- Two parallel rods carry a row of component reels, which lie in the gap between them and turn as tape is drawn off. This is one rod.
- Ends: it spans 468 mm between two upright steel sheets, 2 and 1.5 mm thick, each with a 5.5 mm hole on the rod's axis.
- The rods' axes are 136 mm apart and 47 mm above the bench. The rack's floor is at 14.5 mm.
- Reels: plastic, 178 mm across, 27 in a row, 7 kg in all when full. They slide on the rod and must turn easily.
- A sag of 1 mm does no harm.
- The rod must come out for cleaning.
- 1,200 a year.

The reels press on each rod at a slant. With 12 mm rods, 69 N of reels puts 69 / (2 x 0.70) = 49 N on each, spread along 468 mm. Aluminium bar of 12 mm then sags 0.9 mm with free ends, inside the 1 mm allowed, at a stress of about 17 MPa.

Bright 6061 bar is already round and smooth enough for plastic flanges to slide on. It is sawn, faced to 468 mm and left at its drawn diameter.

Each end has an M5 thread 12 mm deep, in a hole drilled 14 mm. A screw through each sheet holds the rod, and undoing both frees it. The faced ends stand square against the sheets, and 0.3 mm chamfers take off the burrs.

A reel's lowest point stays about 10 mm above the floor.

The model, in CadQuery:

```python
"""Reel rod."""

import cadquery as cq

PITCH = {2: 0.4, 3: 0.5, 4: 0.7, 5: 0.8, 10: 1}
POINT = 0.3  # a drill's point over its diameter
SHAFT_CHAMFER, END_THREAD, END_DRILLED = 0.3, 12, 14
RACK_END_T = 2
REEL_ROD_D = 12
HOOD_Y = 470


def drill(d, depth):
    """A blind hole down from z = 0, with its point."""
    return (
        cq.Workplane("XZ")
        .polyline([(0, 0), (d / 2, 0), (d / 2, -depth), (0, -depth - POINT * d)])
        .close()
        .revolve(360, (0, 0), (0, 1))
    )


def tapped_ends(body, length, ends, thread):
    """Threads in the ends of a shaft: 0 the first, 1 the other."""
    hole = (
        cq.Workplane("XY")
        .circle(thread / 2)
        .extrude(-END_THREAD)
        .union(drill(thread - PITCH[thread], END_DRILLED))
    )
    for end in ends:
        body = body.cut(hole.translate((0, 0, length)) if end else hole.mirror("XY"))
    return body


d = REEL_ROD_D
length = HOOD_Y - RACK_END_T
tapped = [0, 1]
thread = 5

part = (
    cq.Workplane("XY")
    .circle(d / 2)
    .extrude(length)
    .edges("%CIRCLE")
    .chamfer(SHAFT_CHAMFER)
)

result = tapped_ends(part, length, tapped, thread)
```
